Between a robot's last joint and its tool flange sits an adapter. Heights are from the joint's mounting rim, with the output toward +z.

- Joint output: Ø51.98 pilot from z 29.5 to 32.5, on a Ø58 shoulder at 29.5. Screw heads at radius 22 reach z 34. A 3 mm dowel at radius 22, 0°, stands to z 41.
- A V clamp pulls the adapter onto that shoulder with 12.5 kN. Its upper jaw is Ø56.4 inside, from z 32 to 34.3; its groove is Ø60.4.
- Tool flange: seats at z 40.5, with a Ø70 bore reaching down to z 35. Eight M3 screws at radius 32, from 22.5°, end at z 35.5. A 3 mm dowel is pressed 4 deep into the adapter at radius 32, 90°.
- A socket hangs to z 39.9, up to 21 mm off the axis; cables pass the centre.
- Peak torque 36 Nm. Make 1,000 a year.

Both neighbours centre on round pilots, so I turn the hub from 6061-T6, then drill it and mill the one slot. A Ø52 bore fits the joint and a Ø69.98 rim fits the tool flange, each with 0.02 of play.

The clamp needs a lip to pull on. Mine is Ø59 and 2.5 thick, so the jaw overlaps it by 1.3 a side. Behind it the neck is Ø55 with a wall of 1.5. The peak torque puts 36,000 / 6,565 = 5.5 MPa of shear in that neck.

The 3 mm floor starts at z 34.5, which clears the screw heads by 0.5. Above it a Ø58 pocket gives the hanging socket 2.4 of room, and a Ø36 hole passes the cables. The rim is 6 thick, so the M3 screws get 5 mm of thread.

The joint's dowel enters a radial slot, 3.02 × 3.6. The pilot centres the hub and the dowel only sets its angle, so small drilling errors along the radius don't matter.

The part in build123d (millimetres):

```python
"""Tool hub. Sits on the output of J6, the robot's last joint, and takes the tool flange's eight screws"""

import math
from dataclasses import dataclass
from build123d import *

J2_Z = 267
J3_X, J3_Z = 53.5, J2_Z + 284.5
J4_X, J5_Z = J3_X + 77.5, J3_Z - 342.5
J6_X = J4_X + 76
J1_Z, J4_Z, J6_Z = 112, 424, 173  # the rim that each cartridge is screwed to
J2_Y, J3_Y, J5_Y = 42, 20, -14.5  # depths of the rims
ELBOW_TILT = 137.5  # from +Z toward +X: the elbow's web falls from J3 to its cross barrel
HEAD_TILT = 64  # the upper arm leans so far where it meets J3
EDGE = 0.3
LEAD_IN = 0.5
FIT = 0.01
BEARINGS = {"6803": (17, 26, 5, 19.9), "6804": (20, 32, 7, 23.8)}  # bore, outside, width, inner ring's outside


def spaced(count, first=0):
    return tuple(first + 360 * k / count for k in range(count))


FLANGE_T = 4.5
FRONT_WALL_Z = 3
STANDOFF_H = 10
DOWEL_D = 3
DOWEL_HOLE = 3.02
DOWEL_L = 8
DOWEL_SLOT = 3.6  # the length of a radial slot as wide as that hole: the pilot beside it centres, and the dowel only clocks
DOWEL_ANGLE = 0
JAW_GRIP = (2, 1.3)
JAW_ROOM = 0.7


@dataclass(frozen=True)
class Size:
    number: int  # of the strain wave gear
    skin: float
    band: float  # from the rim to the next link
    clamp_z: float  # the band's screws
    gear: float
    gear_w: float
    spline_w: float
    teeth_d: float
    ring_screws: tuple
    ring_screw_l: int
    spline_pcd: float
    spline_screws: tuple
    spline_screw_l: int
    pocket: float
    stator: float
    stator_bore: float
    stack: float
    bearing: str
    brake: float
    brake_w: float
    motor_nm: float  # lasting, at 3100 rpm
    motor_ohms: float  # lead to lead
    brake_nm: float  # through the gear it stays under the peak, and holds 1.5 times the load
    rated: float  # the lesser of the gear's lasting torque and what the motor gives through it at 70 %
    peak: float  # the gear's repeated peak
    gear_grams: tuple  # flexspline, circular spline, wave generator, outer ring, inner ring
    grams: tuple  # motor, brake
    lip_t: float = 2.5  # the lip on the next link's collar
    neck_wall: float = 1.5
    neck_radii: tuple = (0, 0)  # behind the lip, and under the link
    floor_drop: float = 0  # the collar's floor comes so far down inside the neck, and backs it
    floor_radius: float = 0

    ring_r = property(lambda s: s.gear / 2 - 3)
    ring_top = property(lambda s: FLANGE_T + s.gear_w)
    out = property(lambda s: s.ring_top + 0.5 + s.spline_w)  # the gear's output face
    spline = property(lambda s: s.gear - 20)
    spigot = property(lambda s: s.gear - 16)
    out_spigot = property(lambda s: s.teeth_d + 3)
    body = property(lambda s: s.stator + 8)
    wall_r = property(lambda s: s.stator / 2 + 2)
    plate_z = property(lambda s: -s.stack - 12)  # the bearing plate's back
    brake_z = property(lambda s: s.plate_z - s.brake_w)  # the brake's back
    board_z = property(lambda s: s.brake_z - STANDOFF_H)
    journal = property(lambda s: BEARINGS[s.bearing][0])  # the front bearing's bore
    snap_z = property(lambda s: FRONT_WALL_Z + BEARINGS[s.bearing][2])  # its front, where the snap ring lies
    wave_z = property(lambda s: s.ring_top - 3)  # the back of the wave generator's hub
    clip_z = property(lambda s: s.out - 4.4)  # its front, where the circlip lies
    hub = property(lambda s: s.spline_pcd + 8)  # the output flange's pilot, which the next link's collar sits on
    neck = property(lambda s: s.hub + 2 * s.neck_wall)  # the collar behind its lip
    flange_lip = property(lambda s: s.gear - 12)  # the heads of the gear's screws pass it
    flange_jaw = property(lambda s: s.flange_lip - 2 * JAW_GRIP[0])  # the band's two bores
    link_jaw = property(lambda s: s.neck + 2 * (s.neck_radii[0] + JAW_ROOM))
    collar = property(lambda s: s.link_jaw + 2 * JAW_GRIP[1])  # the link's lip
    collar_z = property(lambda s: s.out + 4)  # where the lips meet
    lip_top = property(lambda s: s.collar_z + s.lip_t)
    neck_top = property(lambda s: min(s.lip_top + 4 + s.neck_radii[1], s.band))
    floor_z = property(lambda s: s.band - s.floor_drop)
    passage = property(lambda s: s.spline_pcd - 8)


BIG = Size(number=20, skin=95, band=43, clamp_z=31, gear=90, gear_w=18, spline_w=8.5, teeth_d=51, ring_screws=spaced(12, 15), ring_screw_l=30,
           spline_pcd=62, spline_screws=spaced(16, 11.25), spline_screw_l=20, pocket=52,
           stator=70, stator_bore=40, stack=18, bearing="6804", brake=56, brake_w=14, motor_nm=1.2, motor_ohms=0.1, brake_nm=1.0, rated=64, peak=107,
           gear_grams=(70, 110, 85, 230, 235), grams=(330, 170), lip_t=3, neck_wall=2.5, neck_radii=(0.5, 2), floor_drop=2.5, floor_radius=1.5)
MID = Size(number=17, skin=85, band=42, clamp_z=30, gear=80, gear_w=16, spline_w=7.5, teeth_d=43, ring_screws=spaced(12, 15), ring_screw_l=28,
           spline_pcd=54, spline_screws=spaced(16, 11.25), spline_screw_l=18, pocket=44,
           stator=60, stator_bore=36, stack=15, bearing="6804", brake=50, brake_w=12, motor_nm=0.65, motor_ohms=0.2, brake_nm=0.6, rated=45, peak=70,
           gear_grams=(58, 72, 50, 170, 158), grams=(200, 120))
SMALL = Size(number=14, skin=75, band=34.5, clamp_z=26, gear=70, gear_w=14, spline_w=6.5, teeth_d=36, ring_screws=spaced(8, 22.5), ring_screw_l=25,
             spline_pcd=44, spline_screws=spaced(8, 22.5), spline_screw_l=18, pocket=34,
             stator=50, stator_bore=30, stack=8, bearing="6803", brake=50, brake_w=10, motor_nm=0.2, motor_ohms=0.6, brake_nm=0.3, rated=14, peak=36,
             gear_grams=(48, 43, 27, 125, 97), grams=(90, 100))


@dataclass(frozen=True)
class Axis6:
    name: str
    size: Size
    rim: tuple
    way: tuple  # toward the output
    fixed_x: tuple  # where the drive's incoming bus socket lies
    out_x: tuple  # where the output's dowel lies
    band_turn: float
    on: str
    moves: str
    range: tuple
    unfold: tuple = ()  # the joint that opens the folded arm, and how far, before this one has room for its whole range

    fixed = property(lambda j: Plane(j.rim, j.fixed_x, j.way).location)
    output = property(lambda j: Plane(j.rim, j.out_x, j.way).location)


def leaning(tilt):
    return math.sin(math.radians(tilt)), 0, math.cos(math.radians(tilt))


X, Y, Z, DOWN = (1, 0, 0), (0, 1, 0), (0, 0, 1), (0, 0, -1)
JOINTS = J1, J2, J3, J4, J5, J6 = (
    Axis6("J1", BIG, (0, 0, J1_Z), Z, X, X, 0, "base", "shoulder", (-360, 360)),
    Axis6("J2", BIG, (0, J2_Y, J2_Z), Y, DOWN, Z, 0, "shoulder", "upper arm", (-117, 116), ("J3", -165)),
    Axis6("J3", MID, (J3_X, J3_Y, J3_Z), Y, leaning(HEAD_TILT + 180), leaning(ELBOW_TILT), 47.5, "upper arm", "elbow", (-219, 10), ("J2", -40)),
    Axis6("J4", MID, (J4_X, 0, J4_Z), DOWN, Y, X, -35, "elbow", "forearm", (-360, 360), ("J3", -90)),
    Axis6("J5", SMALL, (J4_X, J5_Y, J5_Z), Y, Z, X, 0, "forearm", "wrist", (-97, 180), ("J3", -90)),
    Axis6("J6", SMALL, (J6_X, 0, J6_Z), DOWN, leaning(270), X, 0, "wrist", "tool", (-360, 360)))
COLLAR_WALL = 3
STOUT_FLOOR = 5
TOOL_POCKET = 58
TOOL_HUB_D, TOOL_HUB_TOP, HUB_DOWEL_ANGLE = 70, SMALL.band + 6, 90
TOOL_SCREW_R = 32
TOOL_SCREWS = spaced(8, 22.5)


def polar(r, angle, z=0):
    return r * math.cos(math.radians(angle)), r * math.sin(math.radians(angle)), z


def circle_of(r, angles, z=0):
    return [Pos(*polar(r, a, z)) for a in angles]


FLIP = Rot(180, 0, 0)


def chamfered(corners):
    """An outline of (diameter, z) or (diameter, z, chamfer) as points (radius, z)."""
    points, out = [(c[0] / 2, c[1]) for c in corners], []
    for k, c in enumerate(corners):
        p = points[k]
        if len(c) == 2:
            out.append(p)
        else:
            out += [tuple(a + (b - a) * c[2] / math.dist(p, q) for a, b in zip(p, q)) for q in (points[k - 1], points[(k + 1) % len(points)])]
    return out


def half_section(corners):
    return Face(Wire.make_polygon([(r, 0, z) for r, z in chamfered(corners)]))


def ring(inside, outside, z0, z1, edge=0):
    return [(d, z, edge) if edge and d else (d, z) for d, z in ((inside, z0), (outside, z0), (outside, z1), (inside, z1))]


def turned(corners, radii=()):
    """radii: (diameter, z, radius) of the corners that are rounded."""
    face = half_section(corners)
    for d, z, radius in radii:
        if radius:
            face = face.fillet_2d(radius, face.vertices().sort_by_distance((d / 2, 0, z))[:1])
    return Solid.revolve(face, 360, Axis.Z)


def drill(places, d, depth):
    """Holes into the part that is being built, each along -z of its place."""
    add([at * Solid.make_cylinder(d / 2, depth, Plane.XY.offset(-depth)) for at in places], mode=Mode.SUBTRACT)


def dowel_slot(r, angle, z, height):
    """Lies along the radius, and rises from z."""
    with BuildSketch(Plane.XY.offset(z), mode=Mode.PRIVATE) as slot:
        with PolarLocations(r, 1, angle):
            SlotOverall(DOWEL_SLOT, DOWEL_HOLE)
    extrude(slot.sketch, amount=height, mode=Mode.SUBTRACT)


def floor_top(j):
    return j.size.band + (STOUT_FLOOR if j in (J1, J2, J3) else COLLAR_WALL)


def collar_groove(j, at):
    """The groove behind the collar's lip, and the hole for the dowel that clocks the link."""
    s = j.size
    radii = [(s.neck, z, radius) for z, radius in zip((s.lip_top, s.neck_top), s.neck_radii)]
    add(at * turned(ring(s.neck, s.collar + 1, s.lip_top, s.neck_top), radii), mode=Mode.SUBTRACT)
    drill([at * p * FLIP for p in circle_of(s.spline_pcd / 2, [DOWEL_ANGLE], s.floor_z)], DOWEL_HOLE, floor_top(j) - s.floor_z + 0.5)


TOOL_HUB_OUTLINE = [(SMALL.hub, SMALL.collar_z, LEAD_IN), (SMALL.collar, SMALL.collar_z), (SMALL.collar, SMALL.band), (TOOL_HUB_D - 2 * FIT, SMALL.band, EDGE),
                    (TOOL_HUB_D - 2 * FIT, TOOL_HUB_TOP, LEAD_IN), (TOOL_POCKET, TOOL_HUB_TOP, EDGE), (TOOL_POCKET, SMALL.band + COLLAR_WALL),
                    (SMALL.passage, SMALL.band + COLLAR_WALL, EDGE), (SMALL.passage, SMALL.band), (SMALL.hub, SMALL.band)]

with BuildPart() as hub:
    revolve(half_section(TOOL_HUB_OUTLINE), Axis.Z)
    drill(circle_of(TOOL_SCREW_R, TOOL_SCREWS, TOOL_HUB_TOP), 3, TOOL_HUB_TOP - SMALL.band)
    drill(circle_of(TOOL_SCREW_R, [HUB_DOWEL_ANGLE], TOOL_HUB_TOP), DOWEL_D, DOWEL_L / 2)
    collar_groove(J6, Location())
    dowel_slot(SMALL.spline_pcd / 2, DOWEL_ANGLE, SMALL.band, COLLAR_WALL)

result = hub.part
```
